- One of two short beams in the middle of a robot's layer gripper; they hang the frame from its head plate.
- Runs between two long aluminium cross beams, 80 × 80 × 5 mm box section, with 660 mm clear between them. Tops and undersides should lie flush.
- Head plate above: 370 × 300 × 20 mm. The two beams stand under its long-spaced edges, centred 145 mm either side of the middle, and must leave a 146 mm round hole free.
- Two ties meet its outer side, 76 mm either side of mid-length, and together bring 3.0 kN from an air cylinder.
- A block that carries a pivot spans the gap between the two beams. Its end, 40 mm wide, meets the inner side at mid-length, over the lowest 22 mm.
- Also carries about half of 160 kg, doubled by acceleration.
- The joints to all these are permanent.
- 2,000 a year, two per gripper.

The cylinder's force is the larger load. If the beam had to carry it alone from end to end, 1.5 kN at 254 mm from each end would bend it with 383 N m. An 80 × 80 × 5 mm box with rounded corners has a section modulus of 33,700 mm³, so that is 11 MPa, low even beside a weld in aluminium.

A smaller box would do for strength. The same section as the cross beams makes the frame flush above and below, and the ends weld all round to a wall of equal thickness. Centred at 145 mm, the beam's outer face comes level with the head plate's edge, and 210 mm stays free between the pair for the hole.

It is 6061-T6 hollow section, sawn square to 660 mm and deburred. It needs no holes for screws, as everything is welded to it. But the welds all round shut both ends, and the air that warms inside would blow through the last of the seam. So a 4 mm vent is drilled through its underside, on the centreline and 100 mm from one end, clear of all that is welded to the beam.

CAD program (CadQuery, mm):

```python
"""Inner beam."""

import cadquery as cq

EDGE_BREAK = 0.3  # the chamfer on the edges of sawn ends
BEAM = (80, 80, 5)
BEAM_Y = 370
VENT = (4, 100)  # diameter, and distance from one end; lets the warm air out while the last seam is welded


def box_section(size, long):
    """A length of hollow section along x, centred and deburred."""
    w, h, wall = size
    bore = (
        cq.Workplane("XY")
        .box(long, w - 2 * wall, h - 2 * wall)
        .edges("|X")
        .fillet(0.5 * wall)
    )
    return (
        cq.Workplane("XY")
        .box(long, w, h)
        .edges("|X")
        .fillet(1.5 * wall)
        .cut(bore)
        .faces("<X or >X")
        .edges()
        .chamfer(EDGE_BREAK)
    )


SPAN = 2 * BEAM_Y - BEAM[0]


def make_inner_beam():
    vent = (
        cq.Workplane("XY", origin=(SPAN / 2 - VENT[1], 0, -BEAM[1] / 2))  # through the underside only
        .circle(VENT[0] / 2)
        .extrude(BEAM[2] + 1, both=True)
    )
    return box_section(BEAM, SPAN).cut(vent)


result = make_inner_beam()
```
